A rover's camera looks out through the front wall of a printed plastic body. Design the outside piece that the camera's screws pull against, and that covers the rough opening.

Take the lens axis as datum. The wall is flat and 2.4 mm thick. Its opening is 15 mm across, with two corners that reach 8.2 mm from the axis. Behind the wall, the camera has four M2.5 threads, 6 mm deep, on 30 mm across by 14 mm high. They are in 4.5 mm posts that bear on the wall's inner face, round its 2.9 mm screw holes. Its lens ring is 14 mm in diameter, and the lens face lies 1.5 mm behind the wall's outer face. Screw heads are 5 mm across.

The wall's flat ends 16 mm above the axis. Loads are only screw tension and knocks from handling. Sand and sun, no rain. Five pieces a year.

The screws would dig into a plastic wall if their heads bore on it directly, so a metal plate spreads their pull. It does this on the outer face only. Inside, each camera post bears on 9.3 mm² of plastic, less than the 13 mm² under a bare screw head, so the screws must be drawn no more than snug. It is a flat laser-cut piece of 1.52 mm 5052, with no bends and no tooling.

At 56 x 30 mm with R5 corners, it reaches 15 mm above the axis and stays on the flat of the wall. The 12 mm centre hole is smaller than both the 15 mm opening and the 14 mm lens ring. The plate therefore hides the printed edge and shields the ring from a direct knock.

Four 2.9 mm holes on 30 x 14 mm pass the M2.5 screws. An 8 mm screw crosses 1.52 mm of plate and 2.4 mm of wall, and has 4 mm left for the camera's 6 mm threads. Two spare 3.4 mm holes sit at opposite ends.

The model, in FreeCAD:

```python
"""Front plate."""

import FreeCAD as App
import Part
from FreeCAD import Vector

SHEET_T = 1.52
M25_CLEAR = 2.9
M3_CLEAR = 3.4
FRONT_W = 56
FRONT_H = 30
FRONT_R = 5
LENS_HOLE_D = 12
CAMERA_PITCH, FRONT_SPARE = (30, 14), (24, 7)


def hole(d, x, y):
    return Part.makeCylinder(d / 2, SHEET_T, Vector(x, y, 0))


plate = Part.makeBox(FRONT_W, FRONT_H, SHEET_T, Vector(-FRONT_W / 2, -FRONT_H / 2, 0))
corners = [
    e for e in plate.Edges
    if abs(e.Vertexes[0].Point.z - e.Vertexes[-1].Point.z) > SHEET_T / 2
]
plate = plate.makeFillet(FRONT_R, corners)

holes = [hole(LENS_HOLE_D, 0, 0)]
for x in (-CAMERA_PITCH[0] / 2, CAMERA_PITCH[0] / 2):
    for y in (-CAMERA_PITCH[1] / 2, CAMERA_PITCH[1] / 2):
        holes.append(hole(M25_CLEAR, x, y))
for x, y in ((-FRONT_SPARE[0], FRONT_SPARE[1]), (FRONT_SPARE[0], -FRONT_SPARE[1])):
    holes.append(hole(M3_CLEAR, x, y))

result = plate.cut(holes)
Part.show(result)
```
